On the right of a rover's lifting tube, this part ties the wrist's servo and bearing housing to the tube; a mirrored one does so on the left. Heights are from the servo's lower face, the rest from the tube's centre. The tube is 35 mm square, ends at 49 mm and has two M4 cross bolts at 62 mm, 8 mm ahead and behind. The servo, also 35 mm wide, reaches from 13 mm ahead to 45 mm behind and up to 44 mm, with M2.5 threads in its side at 8 and 32 mm behind, 10 and 34 mm up. The housing's flat top lies at height 0, with M3 screws 33 mm out, 12 mm ahead and behind. At the top of its stroke the pair stops the lift, 420 N at most, against a platform at 74 mm, open to 19 mm each side. One is needed a year.

Tube and servo are equally wide, so a single flat sheet lies against both. I cut it from 3 mm 5052 and bend one foot outward at the bottom to reach the housing's screws.

The web runs up to exactly 74 mm, so its top edge, 30.5 mm long between rounded corners, is the lift's upper stop and no extra piece is needed. The outer 1.5 mm of its thickness meets the platform, and half of 420 N there is 4.6 MPa.

When the fingers press on the ground, the same 210 N comes up through the foot. Even if it all acted at the screws, 14 mm from the web, it would bend the foot by 210 × 14 / 52.5 = 56 MPa, against a yield of 193 MPa.

Behind the tube the web carries on to 39 mm, to hold the servo's rear screws. A relief slot parts it there from the foot's bend. The servo holes are drilled in a jig.

The model, in build123d:

```python
"""Wrist plate. Joins the wrist's housing and servo to the tube, and stops the lift at the top; drawn in y and height."""

import math
from build123d import *

def sin(a):
    return math.sin(math.radians(a))


def tan(a):
    return math.tan(math.radians(a))


def both(points):
    """The points and their mirror images across x = 0; half an outline becomes the whole."""
    return [*points, *((-p[0], *p[1:]) for p in reversed(points) if p[0])]


CLEAR = {2.5: 2.9, 3: 3.4, 4: 4.5, 5: 5.5, 6: 6.6, 8: 9}  # clearance holes
SHEET, SHEET_R = 3, 4  # structural sheet and its inner bend radius
BEND = SHEET + SHEET_R
LIFT_W = 35
PLATFORM_Z = 774
SERVO_SIDE_HOLES = [(y, z) for y in (-8, -32) for z in (-10, -34)]
WRIST_Z, WRIST_BOLT_Z, WRIST_BOLT_Y = 700, 762, 8
HOUSING = (78, 52)
HOUSING_POINTS = both([(33, -12), (33, 12)])


def outline(points, r=0):
    """A face through the points, its corners rounded by r or by a point's own third number."""
    corners, stops = [Vector(p[0], p[1]) for p in points], []
    for k, p in enumerate(corners):
        radius = points[k][2] if len(points[k]) > 2 else r
        back, on = (corners[k - 1] - p).normalized(), (corners[(k + 1) % len(corners)] - p).normalized()
        half = back.get_angle(on) / 2
        if radius and half < 89.9:
            stops.append((p + back * (radius / tan(half)), p + (back + on).normalized() * (radius / sin(half) - radius), p + on * (radius / tan(half))))
        else:
            stops.append((p,))
    edges = []
    for here, then in zip(stops, stops[1:] + stops[:1]):
        edges += [Edge.make_three_point_arc(*here)] if len(here) == 3 else []
        edges += [Edge.make_line(here[-1], then[0])] if (here[-1] - then[0]).length > 1e-6 else []
    face = Face(Wire(edges))
    return face if face.normal_at().Z > 0 else -face


def discs(d, points):
    return [Face(Wire.make_circle(d / 2, Plane((x, y, 0)))) for x, y in points]


def sheet(plane, t, face, *openings):
    """One flat of a sheet metal piece, t thick on the plane."""
    cuts = [f for o in openings for f in (o if isinstance(o, list) else [o])]
    extrude((face.cut(*cuts) if cuts else face).moved(plane.location), amount=t, dir=plane.z_dir)


def flange(plane, a, b, angle, t, r):
    """Bends a flat's edge a-b (metal on its right) toward the plane's z, or away if the angle is negative. Gives the new flat's plane: origin at the edge's middle, x from a to b."""
    start, end = plane.from_local_coords(a), plane.from_local_coords(b)
    edge, half = Plane((start + end) / 2, x_dir=end - start, z_dir=plane.z_dir), (end - start).length / 2
    lift = t + r if angle > 0 else -r
    cut = Face(Wire.make_polygon([(-half, 0, 0), (half, 0, 0), (half, 0, t), (-half, 0, t)]))
    add(Solid.revolve(cut, abs(angle), Axis((0, 0, lift), (math.copysign(1, angle), 0, 0))).moved(edge.location))
    return Plane(edge.location * Pos(0, 0, lift) * Rot(angle, 0, 0) * Pos(0, 0, -lift))


def seen_on(plane, points):
    """Points of the piece as they lie on one of its flats."""
    return [(*tuple(plane.to_local_coords(Vector(*p[:3])))[:2], *p[3:]) for p in points]


half, web, top = LIFT_W / 2, Plane.YZ.offset(LIFT_W / 2), PLATFORM_Z - WRIST_Z
with BuildPart() as plate:
    sheet(web, SHEET, outline([(-39, 3, 3), (-half - 4, 3, 1), (-half - 4, BEND + 3, 1.5), (-half, BEND + 3, 1.5), (-half, BEND), (half, BEND), (half, top, 3), (-half, top, 3), (-39, 44, 3)]),
          discs(CLEAR[2.5], [(y, -z) for y, z in SERVO_SIDE_HOLES]), discs(CLEAR[4], both([(WRIST_BOLT_Y, WRIST_BOLT_Z - WRIST_Z)])))
    foot = flange(web, (half, BEND), (-half, BEND), 90, SHEET, SHEET_R)
    sheet(foot, SHEET, outline(both([(half, 0), (half, HOUSING[0] / 2 - half - BEND, 2)])), discs(CLEAR[3], seen_on(foot, [(x, y, 0) for x, y in HOUSING_POINTS[:2]])))

result = plate.part
```
